- The vibrating tongue for G2, 98.0 Hz, in an accordion. Two per instrument, 6,000 a year.
- It is riveted to a 2 mm plate over a slot 3.9 mm wide and 44.05 mm long, and must swing through that slot without touching.
- Datum: the slot's closed end, on its centre line. The plate's 1.65 mm rivet hole is 4 mm beyond it.
- When the tongue faces into the chamber, the chamber's side wall is 3.5 mm from the centre line and its end wall 9 mm beyond the datum.
- Air arriving from the tongue's own side must be able to start it from rest. Pressure is up to 1.3 kPa.
- A tuner files it to final pitch.
- It bends millions of times, in dry to damp air.

Pitch comes from length and thickness. For plain steel f = 827,000 h/L², so a 44 mm blade needs 98 x 44²/827,000 = 0.229 mm. The heel flexes slightly as far as the rivet, which lowers the note, so the blade is ground to 0.232 mm.

Spring steel strip of 0.5 mm is blanked, set and ground. Only the blade is thinned, up to the slot's closed end. The heel keeps the full 0.5 mm for a firm root.

The blade is 3.8 mm wide, 0.05 mm clear on each side. Past the root it widens to a heel 6 mm wide and 7 mm long, which clears the chamber wall by 0.5 mm. The 1.65 mm rivet hole is 4 mm from the root.

A set of 1° lifts the tip about 0.75 mm off the plate, so that air can flow under the blade and start it.

CAD program (FreeCAD, mm):

```python
"""Tongue 44 G2. The root is at the origin. The blade is ground to its note as far as the slot's end, and set up from the plate so that air can start it. The wheel's corner radius is left out"""

from math import radians, tan
import FreeCAD as App
import Part
from FreeCAD import Vector

A4, SCALE = 440, "C Db D Eb E F Gb G Ab A Bb B".split()
TONGUES = {44: 3.8, 32: 3.4, 26: 3.2, 21: 2.8, 17: 2.5, 12: 2.2}  # free length and width of the tongue in each size
STEEL = 827000  # a blade sounds STEEL x thickness / length squared, in Hz and mm
HEEL_GIVE = 1.2  # the heel flexes as far as the rivet, which adds up to this much to a blade's length
TONGUE = 0.5
TONGUE_SET = 1
HEEL = 7
HEEL_WIDE = 6
SHOULDER = 2
RIVET_HOLE = 1.65
RIVET_AT = 4


def mirrored(corners):
    """An outline that is symmetric about its first axis, from its upper half."""
    return [*corners, *((x, -y, *r) for x, y, *r in reversed(corners))]


def hertz(note):
    return A4 * 2 ** (int(note[-1]) - 4 + (SCALE.index(note[:-1]) - SCALE.index("A")) / 12)


def blade(size, note):
    """The thickness at which a tongue sounds its note."""
    plain = hertz(note) * size ** 2 / STEEL
    return plain * (1 + HEEL_GIVE * (plain / TONGUE) ** 2 / size) ** 2


def tongue_outline(size):
    return mirrored([(-size, TONGUES[size] / 2, 0.2), (0.5, TONGUES[size] / 2, 1.5), (SHOULDER, HEEL_WIDE / 2, 1), (HEEL, HEEL_WIDE / 2, 1.5)])


size = 44
note = "G2"


def ground(x):
    return x, blade(size, note) - (x + 1) * tan(radians(TONGUE_SET))


tip = ground(-size - 2)
side = [(HEEL, 0), (-1, 0), (tip[0], tip[1] - blade(size, note)), tip, ground(0), (0, TONGUE), (HEEL, TONGUE)]

outline = tongue_outline(size)
points = [Vector(x, y, 0) for x, y, r in outline]
tongue = Part.Face(Part.makePolygon(points + points[:1])).extrude(Vector(0, 0, 2))
tongue = tongue.cut(Part.makeCylinder(RIVET_HOLE / 2, 2, Vector(RIVET_AT, 0, 0)))
for x, y, r in outline:
    corner = min(tongue.Edges, key=lambda e: e.CenterOfMass.distanceToPoint(Vector(x, y, 1)))
    tongue = tongue.makeFillet(r, [corner])

points = [Vector(x, -HEEL, z) for x, z in side]
profile = Part.Face(Part.makePolygon(points + points[:1])).extrude(Vector(0, 2 * HEEL, 0))

result = tongue.common(profile)
Part.show(result)
```
